A loaded shelf trolley weighs 745 kg and goes through humid rooms. On an uneven floor two diagonal castors can carry everything, so count on 3.65 kN each. Your part joins a castor to the trolley's bottom frame; 160 a year.

Datum: the castor's swivel axis. Its top plate is 100 mm square, with M10 bolts at 64 mm across the trolley and 76 mm along it. The wheel trails by 34 mm in any direction.

The frame's underside is flat. Two bars 40 mm wide cross above, centred 74 mm to either side along the trolley. A rail runs along the trolley, from 49 to 99 mm outboard of the axis. The bolts' heads are on top, between these tubes.

The castor has no tube directly above it, so a plate has to bridge the bars. I make it 175 mm along the trolley, which gives 33 mm of overlap on each bar, and 130 mm across, so that it also reaches 16 mm under the rail. It is welded to all three.

The bolt pattern leaves 16 mm from each row of holes to the nearest bar, so the M10 heads clear the tubes. It also keeps the bending short. With the wheel trailing toward one bar, that bar takes about 3 kN, and 3 kN x 16 mm = 48 N m. Through two 11 mm holes a 4 mm plate then sees about 165 MPa, some four fifths of what 304 yields at.

The worst way is diagonal, though: 24 mm toward a bar and 24 mm inboard, where the plate's edge is free. That bar then takes 2.64 kN, seven eighths of it through the inboard half of the plate: 2.31 kN x 16 mm = 37 N m on 54 mm of net width, or about 255 MPa. So a 4 mm pad would be a quarter over yield. I make it 5 mm thick, which brings this down to about 165 MPa.

It is laser-cut flat, with 6 mm corners.

CAD program (FreeCAD, mm):

```python
"""Castor pad."""

import FreeCAD as App
import Part
from FreeCAD import Vector

SIDES = (-1, 1)  # near, far
CLEAR = {3: 3.4, 4: 4.5, 5: 5.5, 6: 6.6, 8: 9, 10: 11, 12: 13.5, 14: 15.5, 20: 21}  # ISO 273
CORNERS = [(a, b) for b in SIDES for a in SIDES]
CASTOR_PAD = (130, 175, 5)  # thick enough for a wheel that trails diagonally, toward the free edge
CASTOR_BOLTS = (64, 76)


def four(a, b=None):
    return [(i * a / 2, j * (b or a) / 2) for i, j in CORNERS]


length, width, thickness = CASTOR_PAD
pad = Part.makeBox(length, width, thickness, Vector(-length / 2, -width / 2, 0))
uprights = [e for e in pad.Edges if e.BoundBox.ZLength > thickness / 2]
pad = pad.makeFillet(6, uprights)
holes = [Part.makeCylinder(CLEAR[10] / 2, thickness + 2, Vector(x, y, -1)) for x, y in four(*CASTOR_BOLTS)]
pad = pad.cut(holes)

result = pad
Part.show(result)
```
